- Insulates one slot of a motor's steel core from the copper wire in it.
- Datum: the core's axis. The slot runs from radius 23.1 to 36 mm. It is 3.06 mm wide at its inner end, widens by 7.5° a side, and has a round bottom of 2.83 mm radius.
- Its 1.8 mm mouth opens inward, between two tooth tips.
- The core is 114 mm long, and the coils turn sideways 3 mm beyond each end.
- A separate wedge closes the inner side. Its legs keep the wire off this part up to radius 27 mm.
- 320 V DC bus. The winding runs at 155 °C and is built to the 180 °C class.
- Every tenth of a millimetre in thickness takes room from the copper.
- 72,000 a year, for 3,000 motors.

The liner must bear the winding's heat and take little room, so it is aramid paper, 0.25 mm thick. The paper is rated for 220 °C, 40 °C above the winding's class. PPSU film of the same thickness is usually rated for only about 160 °C in long service, and would miss the class by 20 °C. At 72,000 a year a steel-rule die cuts the blanks, about 29 x 119.6 mm. They are folded cold over a form into a U that follows the slot's round bottom.

The legs run right up under the tooth tips at radius 23.1 mm. The wedge keeps wire off them up to 27 mm, so the path along the paper from wire to iron is 3.9 mm. Shorter legs would shorten that path directly.

At each end the liner stands 2.8 mm out of the core. That keeps the wire off the sharp edge of the last sheet, and still ends just before the coils turn at 3 mm. The path from wire to iron is shortest here, about 3 mm: 0.25 mm across the paper's edge and 2.8 mm back along its outside. The U stays open at the mouth, so wire can be laid in before the wedge closes it.

The part in FreeCAD (millimetres):

```python
"""Slot liner."""

import math
import FreeCAD as App
import Part
from FreeCAD import Vector

stack = 114  # pressed, and made up to this length within 0.5 by a sheet more or fewer
slots = 24
slot_angle = 360 / slots
tooth_w = 3
slot_from = 23.1
slot_to = 36
slot_slope = math.radians(slot_angle / 2)
slot_centre = (slot_to + tooth_w / 2) / (1 + math.sin(slot_slope))
slot_r = slot_to - slot_centre
liner_t = 0.25  # aramid paper, for 220 C; its legs run up under the tooth tips
liner_out = 2.8
paper_len = stack + 2 * liner_out


def slot_half_width(x, inset=0):
    return x * math.tan(slot_slope) - (tooth_w / 2 + inset) / math.cos(slot_slope)


def slot_section(start, inset=0):
    """A round-bottomed slot along the x axis between parallel-sided teeth, from the radius start outward."""
    r, w = slot_r - inset, slot_half_width(start, inset)
    x, y = slot_centre - r * math.sin(slot_slope), r * math.cos(slot_slope)
    sides = Part.makePolygon([Vector(x, y, 0), Vector(start, w, 0), Vector(start, -w, 0), Vector(x, -y, 0)])
    bottom = Part.Arc(Vector(x, -y, 0), Vector(slot_centre + r, 0, 0), Vector(x, y, 0)).toShape()
    return Part.Face(Part.Wire(sides.Edges + [bottom]))


length = Vector(0, 0, paper_len)
outside = slot_section(slot_from).extrude(length)
inside = slot_section(slot_from, liner_t).extrude(length)
liner = outside.cut(inside)

result = liner
Part.show(result)
```
